- Turns the stroke of one slider into the closing of three gripper fingers. 100 a year.
- Datum: arm's mounting face y = 0, flange axis x = z = 0; mm.
- Axle: Ø4.98 along y at x = 0, z = 22, with two bushes 5 x 7 x 5.
- Slider: 9 wide at y = 35, moves from x = -9 to 9 at z = 0. On each side it carries a pivoting block, 8 x 6 x 2.4. Thrust 120 N at most, toward +x to close.
- Links: 45 between centres, 2 thick, 4 wide, eyes Ø6, on 3 mm pins put in from the far end. They meet finger levers at (-40.9, 36.2) in planes y = 58 and 98, and at (42, 35.8) in plane y = 58, fingers open.
- Levers are 10 long, below pivots at (±45, 45.3). They turn about 36° at -x and 30° at +x, outward.
- Room: y = 26.4 to 105; beyond y = 51 between R42.2 and R70.8 about (0, 79.5). The wall at y = 48.5 to 51 is open between R42.2 and R67.5 about the same point, and has an R13.2 hole round the axle. The part goes in along y, through a bore of R33.4 about the flange axis.
- Cheeks: up to y = 41.5 the fork swings between two, at x = ±16.6. They close in to x = -12.5 from z = 5 to 14, and to x = 13.5 from z = 13 to 20.

The slider swings this part through 44.5°. Links on opposite sides of the axle then push outward together. A crank of 8 mm above the axle turns the pair by 36°, and one of 6.3 mm below it turns the single finger by 30°.

A shape with this many pockets, at 100 a year, is a print: PETG, solid, standing on its fork. Bush seats and pin holes are reamed from both ends.

The body is a 22 mm round from y = 26.7 to 104.5. Its fork straddles the slider with 0.25 mm a side, and each prong has a 6.2 mm track for a block. The tracks end in a full round, and the side that takes the closing thrust is 3.2 mm wider at its root.

Link pockets are 2.6 mm wide. At y = 58 two of them meet and cut deep into the round. A keel of 12.7 mm radius and two stiffeners bridge that plane. The keel still passes the R13.2 hole with 0.5 mm to spare.

CAD program (FreeCAD, mm):

```python
"""Rocker. Drawn as it lies with the fingers open."""

from math import acos, atan2, cos, degrees, hypot, sin

import FreeCAD as App
import Part
from FreeCAD import Vector

LEAD_IN, BREAK = 0.4, 0.3  # chamfers at the mouths of bores; on small holes and the ends of pins
SLIP = 0.25  # play a side between printed faces
PRESS = 0.03  # reamed seats in plastic are so much smaller than what they hold
SADDLE_Z = 79.5
SOFT_EDGE = 1
SHOULDER_ANGLE = 24
PIN_X, PIN_Z = 45, 45.3
ROWS = (58, 98)  # middle planes of the fingers
SINGLE_LEAD = 6.5  # the single finger stands so much further closed than the pair
LEVER_L = 10
ROCKER_Z, ROCKER_R = 22, 11
ROCKER_Y = 26.7
ROCKER_END = 104.5
PRONG_L, PRONG_ROOT, PRONG_TIP, FORK_END = 27.5, 15, 10.6, 44.5
PRONG_FROM, PRONG_BACK = 15, 3.2  # the prongs part and taper so far from the axle; the side that carries the grip is so much wider
TRACK_FROM, TRACK_FLOAT = 15.4, 0.25  # the tracks are round at their inner ends, and open at the prongs' tips
PAIR_CRANK, SINGLE_CRANK = 8, 6.3  # the single finger starts further closed and turns less
LINK_L = 45
LINK_W = 4
LINK_EYE = 3
LINK_SLOT = 2.6
EYE_PLAY, SLOT_MOUTH, SLOT_LEAD = 0.4, 5, 0.8
MOUTH_FROM, MOUTH_ARC = {-1: 110, 1: -50}, 42  # degrees round the axle, by side: between the stiffeners a pocket is flared only where its eye comes in
SWING_SPARE = (2, 5)  # degrees that a pocket reaches beyond the rocker's swing, at the open and the closed end; the single link's own dip takes 4 of the 5
EYE_WAY = 25  # degrees round the saddle's centre, until an eye is clear of the rocker
KEEL_R, KEEL_L, STIFFENER_L = 12.7, 16, 6
STIFFENERS = [  # first angle, arc, radius and length of each, clear of the links, the room's R70.8 and the R33.4 bore
    (10, 30, 14, STIFFENER_L),
    (150, 35, 15.5, STIFFENER_L),
    (185, 115, KEEL_R, KEEL_L),
]
STIFFENER_FOOT, STIFFENER_RAMPS = 10, (8, 20)  # the near ramp is short, to clear the wall at y = 48.5 to 51
LINK_PIN_D = 3
PIN_GRIP = 6
PIN_WAY = 3.4
AXLE_BUSH = (5, 7, 5)  # bore, outside, length
STROKE = 18
SCREW_Y = 35
SLIDER_W = 9
BLOCK_W = 6
BLOCK_T = 2.4
BLOCK_PLAY = 0.2
OPEN_X = -STROKE / 2  # the slider, fingers open
ARM_ANGLE = degrees(atan2(-ROCKER_Z, OPEN_X))
SWING = 2 * degrees(atan2(STROKE / 2, ROCKER_Z))
FINGERS = [(-1, ROWS[0]), (-1, ROWS[1]), (1, ROWS[0])]  # side of the palm, middle plane
LEVER = Vector(0, 0, -LEVER_L)
X, Y, Z = Vector(1, 0, 0), Vector(0, 1, 0), Vector(0, 0, 1)


def across(y):
    """The plane square to the flange axis at y, with x and z as its axes. Its normal points to the flange."""
    return App.Placement(Vector(0, y, 0), App.Rotation(X, 90))


def aim(point, way):
    """Stands a piece's z axis along way."""
    return App.Placement(point, App.Rotation(Z, way))


def fan(y, angle):
    """A plane through the rocker's axle: x points outward at that angle, y along the axle."""
    return App.Placement(Vector(0, y, ROCKER_Z), App.Rotation(Y, -angle))


def shoulder(side):
    """On the root pin of that side: z square to the palm's shoulder, x outward."""
    root = App.Placement(Vector(side * PIN_X, 0, PIN_Z), App.Rotation(Z, 90 - 90 * side))
    return root * App.Placement(Vector(), App.Rotation(Y, SHOULDER_ANGLE))


def finger_place(side):
    return shoulder(side) * App.Placement(Vector(), App.Rotation(Y, -SINGLE_LEAD * (side > 0)))


def lever_pin(side):
    return finger_place(side).multVec(LEVER)


def crank_pin(side, y=0):
    """Where the links of that side meet the rocker, fingers open."""
    crank = SINGLE_CRANK if side > 0 else PAIR_CRANK
    reach = lever_pin(side) - Vector(0, 0, ROCKER_Z)
    turn = atan2(reach.z, reach.x) - acos((reach.Length**2 + crank**2 - LINK_L**2) / (2 * reach.Length * crank))
    return Vector(crank * cos(turn), y, ROCKER_Z + crank * sin(turn))


def link_angle(side):
    run = lever_pin(side) - crank_pin(side)
    return degrees(atan2(run.z, run.x))


def put(shape, place):
    return shape.transformed(place.toMatrix())


def polygon(*points):
    """A face in the XY plane."""
    corners = [Vector(x, y, 0) for x, y in points]
    return Part.Face(Part.makePolygon(corners + corners[:1]))


def bar(x, y, angle, length, width, half):
    """A flat bar that runs out from (x, y) at that angle, half its thickness to each side of the XY plane."""
    box = Part.makeBox(length, width, 2 * half, Vector(0, -width / 2, -half))
    return put(box, App.Placement(Vector(x, y, 0), App.Rotation(Z, angle)))


def half_section(*points):
    """The section of a round piece, as (radius, z), to be revolved about z."""
    corners = [Vector(r, 0, z) for r, z in points]
    return Part.Face(Part.makePolygon(corners + corners[:1]))


def bore(d, depth, lead=LEAD_IN):
    """A hole from z = 0 down, with its lead-in."""
    section = half_section((0, 0), (d / 2 + lead, 0), (d / 2, -lead), (d / 2, -depth), (0, -depth))
    return section.revolve(Vector(), Z, 360)


def plain_pin(d, length, c=BREAK):
    pin = Part.makeCylinder(d / 2, length)
    return pin.makeChamfer(c, [e for e in pin.Edges if isinstance(e.Curve, Part.Circle)])


arm = App.Placement(Vector(0, ROCKER_Z, 0), App.Rotation(Z, ARM_ANGLE))
gap, back = SLIDER_W / 2 + SLIP, PRONG_ROOT / 2 + PRONG_BACK
axle = Vector(0, 0, ROCKER_Z)

# The fork straddles the slider, with a track for a block inside each prong
prong = polygon(
    (0, -PRONG_ROOT / 2), (PRONG_FROM, -PRONG_ROOT / 2), (PRONG_L, -PRONG_TIP / 2),
    (PRONG_L, PRONG_TIP / 2), (PRONG_FROM, back), (0, back),
).extrude(Vector(0, 0, FORK_END - ROCKER_Y))
tips = [e for e in prong.Edges if e.CenterOfMass.x > PRONG_L - 0.1 and abs(e.CenterOfMass.y) > 1]
rocker = put(prong.makeFillet(SOFT_EDGE, tips), across(FORK_END) * arm)
rocker = rocker.cut(put(bar(PRONG_FROM, 0, 0, PRONG_L, 2 * PRONG_ROOT, gap), across(SCREW_Y) * arm))

half = (BLOCK_W + BLOCK_PLAY) / 2
depth = SLIDER_W / 2 + BLOCK_T + TRACK_FLOAT
inner_end = Part.Arc(Vector(TRACK_FROM + half, half, 0), Vector(TRACK_FROM, 0, 0), Vector(TRACK_FROM + half, -half, 0))
sides = Part.makePolygon([
    Vector(TRACK_FROM + half, -half, 0),
    Vector(PRONG_L - LEAD_IN, -half, 0),
    Vector(PRONG_L + LEAD_IN, -half - 2 * LEAD_IN, 0),  # lead-in
    Vector(PRONG_L + LEAD_IN, half + 2 * LEAD_IN, 0),
    Vector(PRONG_L - LEAD_IN, half, 0),
    Vector(TRACK_FROM + half, half, 0),
])
track = Part.Face(Part.Wire([inner_end.toShape()] + sides.Edges)).extrude(Vector(0, 0, 2 * depth))
rocker = rocker.cut(put(track, across(SCREW_Y + depth) * arm))

barrel = plain_pin(2 * ROCKER_R, ROCKER_END - ROCKER_Y, LEAD_IN)
rocker = rocker.fuse(put(barrel, aim(Vector(0, ROCKER_Y, ROCKER_Z), Y))).removeSplitter()

# Two stiffeners and a keel bridge the plane where two links' pockets meet
near, far = STIFFENER_RAMPS
for start, arc, r, length in STIFFENERS:
    flat = length / 2
    section = polygon((STIFFENER_FOOT, -flat - near), (r, -flat), (r, flat), (STIFFENER_FOOT, flat + far))
    stiffener = put(section, fan(ROWS[0], start)).revolve(axle, -Y, arc)
    rocker = rocker.fuse(stiffener).removeSplitter()

# A pocket for each link, wide enough for its swing, under a flared mouth
slot = LINK_SLOT / 2
for side, y in FINGERS:
    pin, lie = crank_pin(side), link_angle(side)
    outward = degrees(atan2(pin.z - ROCKER_Z, pin.x))
    pocket = Part.makeCylinder(LINK_EYE + EYE_PLAY, LINK_SLOT, Vector(pin.x, pin.z, -slot))
    pieces = [
        bar(pin.x, pin.z, turn, 2 * ROCKER_R, LINK_W + 0.7, slot)
        for turn in (lie + SWING_SPARE[0], lie - SWING / 2, lie - SWING - SWING_SPARE[1])
    ]
    if side < 0:  # the pair's eyes break through the rim; under the single one's it runs on
        pieces.append(bar(pin.x, pin.z, outward, 2 * ROCKER_R, 2 * LINK_EYE + 0.7, slot))
    # the eye comes in as its finger does, round the saddle's centre
    reach = hypot(pin.x, pin.z - SADDLE_Z)
    start = degrees(atan2(pin.z - SADDLE_Z, pin.x)) - (EYE_WAY if side < 0 else 0)
    way = Part.makeCylinder(reach + LINK_EYE + 0.3, LINK_SLOT, Vector(0, 0, -slot), Z, EYE_WAY)
    way = way.cut(Part.makeCylinder(reach - LINK_EYE - 0.3, LINK_SLOT + 2, Vector(0, 0, -slot - 1)))
    pieces.append(put(way, App.Placement(Vector(0, SADDLE_Z, 0), App.Rotation(Z, start))))
    # open to the axle, so that no thin skin is left over it
    pieces.append(bar(0, ROCKER_Z, outward if side > 0 else 90, SINGLE_CRANK, LINK_W + 0.4, slot))
    for piece in pieces:
        pocket = pocket.fuse(piece).removeSplitter()
    rocker = rocker.cut(put(pocket, across(y)))

    section = polygon(
        (ROCKER_R, -SLOT_MOUTH / 2), (ROCKER_R, SLOT_MOUTH / 2),
        (ROCKER_R - SLOT_LEAD, slot - 0.1), (ROCKER_R - SLOT_LEAD, 0.1 - slot),
    )
    mouth = put(section, fan(y, MOUTH_FROM[side])).revolve(axle, -Y, MOUTH_ARC if y == ROWS[0] else 360)
    rocker = rocker.cut(mouth).removeSplitter()

# A bush in each end; the crank pins' holes are reamed beside the links, and relieved elsewhere
for y, way in ((ROCKER_Y, -Y), (ROCKER_END, Y)):
    place = aim(Vector(0, y, ROCKER_Z), way)
    rocker = rocker.cut(put(bore(AXLE_BUSH[1] - PRESS, AXLE_BUSH[2]), place))
    rocker = rocker.cut(put(bore(AXLE_BUSH[0] + 2 * SLIP, ROCKER_END - ROCKER_Y), place))
for side in (-1, 1):
    hole = bore(LINK_PIN_D - PRESS, ROCKER_END - ROCKER_Y, BREAK)
    rocker = rocker.cut(put(hole, aim(crank_pin(side, ROCKER_END), Y)))
    for start, end in ((ROCKER_Y, ROWS[0] - PIN_GRIP), (ROWS[0] + PIN_GRIP, ROWS[1] - PIN_GRIP)):
        rocker = rocker.cut(Part.makeCylinder(PIN_WAY / 2 - 0.1, end - start, crank_pin(side, start), Y))

result = rocker.removeSplitter()
Part.show(result)
```
